Each cleaning robot needs two of these gears, so 4,000 a year. They link a pair of brush rollers that turn against each other at 900 rpm.

The gear is pressed on a stainless shaft 8.01 mm across, with a flat 3.0 mm from its axis. It meshes with an acetal gear of 22 teeth, module 1.25 and 20° pressure angle, at 27.5 mm centres and 1:1. That gear is 6.5 mm wide, and its near face lies 1 mm from the mounting plate.

Next to our gear is a ball bearing. Its inner ring, 12.5 mm across, stands 0.5 mm proud of the plate; the outer ring must not be touched. On the other side a pulley starts 8 mm from the plate.

If one roller jams, the motor's stall puts 2.4 N·m through the shaft's flat. Damp dust reaches the gear, and there is no oil.

The flat decides the material. It is 5.3 mm wide, so each half bears over about 2.65 × 7 mm. At 2.4 N·m, with the force acting about 1.76 mm from the middle, that is 1,360 N, or 73 MPa on average and twice that at the edge. Acetal would be crushed. Stainless steel stands it, and the damp as well.

With 4,000 a year, pressing and sintering makes teeth and D-shaped bore in one stroke, with no hobbing or broaching.

The ratio and centres call for 22 teeth of module 1.25, so the pitch circle is 27.5 mm. The teeth are thinned a little, for 0.25 mm of backlash in the pair. The toothed part is 6.5 mm wide, like its partner.

A hub 12 mm across and 0.5 mm high rests on the bearing's inner ring alone and sets the teeth 1 mm off the plate. The bore is 7.98 mm, a press fit on the shaft.

The model, in build123d:

```python
"""Roller gear. Of steel, since its flat takes the motor's stall torque. With z outward, and z = 0 on the near face of the teeth, 1 mm off the mounting plate."""

import math
from build123d import *

SIDES = (1, -1)
SHAFT_FLAT = 7
MODULE, TEETH, GEAR_W, GEAR_HUB, BACKLASH = 1.25, 22, 7, 12, 0.25
GEAR_PITCH = MODULE * TEETH


def block(x0, x1, y0, y1, z0, z1):
    return Solid.make_box(abs(x1 - x0), abs(y1 - y0), abs(z1 - z0), Plane((min(x0, x1), min(y0, y1), min(z0, z1))))


def rod(d, z0, z1, at=(0, 0), on=Plane.XY, draft=0.0):
    """A cylinder from z0 to z1 over a plane; with draft it narrows toward z1."""
    foot = Plane(on.from_local_coords((*at, z0)), on.x_dir, on.z_dir * math.copysign(1, z1 - z0))
    if draft:
        return Solid.make_cone(d / 2, d / 2 - abs(z1 - z0) * math.tan(math.radians(draft)), abs(z1 - z0), foot)
    return Solid.make_cylinder(d / 2, abs(z1 - z0), foot)


def polar(radius, degrees, about=(0, 0)):
    return about[0] + radius * math.cos(math.radians(degrees)), about[1] + radius * math.sin(math.radians(degrees))


CUT = Mode.SUBTRACT


def flatted(d, flat, z0, z1):
    """A round with one flat, which faces +x."""
    return rod(d, z0, z1) & block(-d, flat - d / 2, -d, d, z0, z1)


def gear_outline():
    pitch, pressure = GEAR_PITCH / 2, math.radians(20)
    base, tip, root = pitch * math.cos(pressure), pitch + MODULE, pitch - 1.25 * MODULE

    def half_angle(radius):
        lean = math.acos(base / radius)
        return math.degrees((math.pi * MODULE / 2 - BACKLASH / 2) / GEAR_PITCH + math.tan(pressure) - pressure - math.tan(lean) + lean)

    radii, step, edges = (base, (base + tip) / 2, tip), 360 / TEETH, []
    for middle in (k * step for k in range(TEETH)):
        for s in SIDES:
            edges.append(Edge.make_line(polar(root, middle + s * half_angle(base)), polar(base, middle + s * half_angle(base))))
            edges.append(Edge.make_three_point_arc(*(polar(r, middle + s * half_angle(r)) for r in radii)))
        edges.append(Edge.make_line(*(polar(tip, middle + s * half_angle(tip)) for s in SIDES)))
        edges.append(Edge.make_line(polar(root, middle + half_angle(base)), polar(root, middle + step - half_angle(base))))
    return Face(Wire(edges))


def gear_bore(z0, z1):
    return flatted(7.98, SHAFT_FLAT - 0.01, z0, z1)


with BuildPart() as wheel:
    extrude(gear_outline(), GEAR_W - 0.5, (0, 0, 1))
    add(rod(GEAR_HUB, -0.5, 0))
    add(gear_bore(-1, GEAR_W), mode=CUT)

result = wheel.part
```
